- Job: rests on the wearer's spine and carries the back frame of a powered hip exoskeleton.
- Datum: front face of the back plate, on its centre line, at the lower edge of its cross beam. Heights go up, depth goes toward the wearer.
- Back plate: beam from height 0 to 24, then a spine 14 mm wide up to 80. A cross bar at 70 to 80 has its front 4 mm further back. On the beam, guide lips start 26 mm either side of centre.
- Two side liners leave an opening 64 mm wide from height 9 to 115. Each slides with the belt's width setting, up to 10 mm inward or 20 mm outward, so the opening is 44 to 104 mm wide. Their wearer's faces lie 18 to 22 mm from the plate. Above and below the opening they close in to 20 mm apart (0 to 60 mm over the settings), with at least 9 mm free behind them.
- The wearer should feel one surface across pad and liners.
- Load: up to 232 N of net push from both hips together; the belt beside it takes the tipping.
- Sweat; wiped down daily.
- 500 a year.

The pad has to fill a 22 mm deep opening and still hold on to a narrow plate. I make it as one foam piece with two levels, pressed in a shut mould, since a flat die-cut sheet can't give both.

The base is 42 x 146 mm and 6 mm thick, 2 mm of it an aluminium sheet behind the foam. It passes between the guide lips with 5 mm to spare each side, and its ends tuck behind the liners, where about 11 mm is free; at the widest setting they lie bare. Its lower 80 mm gives bonding area on beam and spine, and the rest hangs free.

The cushion is 40 x 98 mm and rises 22 mm from the plate. That is within about 2 mm of the liners over most of its height, and up to 4 mm proud at its lower end. With the opening at 64 mm it leaves 12 mm at each side and 4 mm at each end for the foam to bulge. At the narrowest setting only 2 mm is left at each side, so the bulge must be tested there. At the widest it is 32 mm, and the wearer will feel a gap; a cushion wide enough to close it would jam at the narrowest. So the pad comes in three widths, picked to suit the wearer's setting: this one, one with a 60 mm cushion for openings from 64 mm, and one with an 80 mm cushion from 84 mm. Each then leaves 2 to 12 mm at each side.

The sides have 1.5° of draft, and a 4 mm radius softens the edge at the back. The flat left on top is about 31 x 89 mm, so 232 N presses with 84 kPa if the whole cushion is backed. The plate alone can't do that: it lies behind only about 12 of its 38 cm², and ends 31 mm below its top. The foam over the plate would take about 190 kPa, and the rest would give way round the spine.

So the pad has a stiff back: a 2 mm sheet of aluminium 5052-H32 with the base's outline, anodised against sweat and bonded between foam and plate. It weighs about 32 g. The foam on it is 4 mm thick at the base and 20 mm at the cushion. On the wider pads the sheet is as wide as the cushion from 1 mm above the beam, but stays 42 mm wide on the beam, between the guide lips. The foam beside it there clears the lips, which are 1.5 mm high, by 0.5 mm and has the beam 2 mm behind it. At the plate's upper end only the 14 mm spine holds the sheet. If just that width carries the 31 mm overhang, it bends with about 122 MPa; 5052-H32 yields at about 190 MPa, so it holds. The foam grade must be tested at 84 kPa on that sheet.

The model, in build123d, draws sheet and foam as one body, whose first 2 mm are the sheet. It builds the pad with the 40 mm cushion; with 60 or 80 as the cushion's width it builds the wider ones:

```python
"""Lumbar pad. Its thin ends lie behind the liners; z looks at the wearer and y up.

An aluminium sheet backs the foam; both are drawn as one, and the foam starts at z = SHEET_T.
The origin is the middle of the base's rear face, 73 mm above the brief's datum.
LUMBAR_Z, CUSHION_Z and SHEET_WIDE are heights from a level 61 mm below that datum.
"""

from build123d import *

DRAFT = 1.5
LUMBAR, LUMBAR_T, LUMBAR_R, LUMBAR_Z = (42, 146), 6, 10, 134
CUSHION, CUSHION_T, CUSHION_Z = (40, 98), 22, 123  # the lumbar pad's middle stands level with the liners; the wider pads' cushions are 60 and 80 wide
SHEET_T, SHEET_WIDE = 2, (86, 172)  # between these heights, clear of the guide lips, the sheet backs the cushion's whole width

with BuildPart() as part:
    with BuildSketch():
        RectangleRounded(*LUMBAR, LUMBAR_R)
        with Locations((0, sum(SHEET_WIDE) / 2 - LUMBAR_Z)):
            RectangleRounded(CUSHION[0], SHEET_WIDE[1] - SHEET_WIDE[0], LUMBAR_R)
    extrude(amount=SHEET_T)
    with BuildSketch(Plane.XY.offset(SHEET_T)):
        RectangleRounded(*LUMBAR, LUMBAR_R)
    extrude(amount=LUMBAR_T - SHEET_T, taper=DRAFT)
    with BuildSketch(Plane.XY.offset(SHEET_T)), Locations((0, CUSHION_Z - LUMBAR_Z)):
        RectangleRounded(*CUSHION, LUMBAR_R)
    extrude(amount=CUSHION_T - SHEET_T, taper=DRAFT)
    fillet(part.faces().sort_by(Axis.Z)[-1].edges(), 4)

result = part.part
```
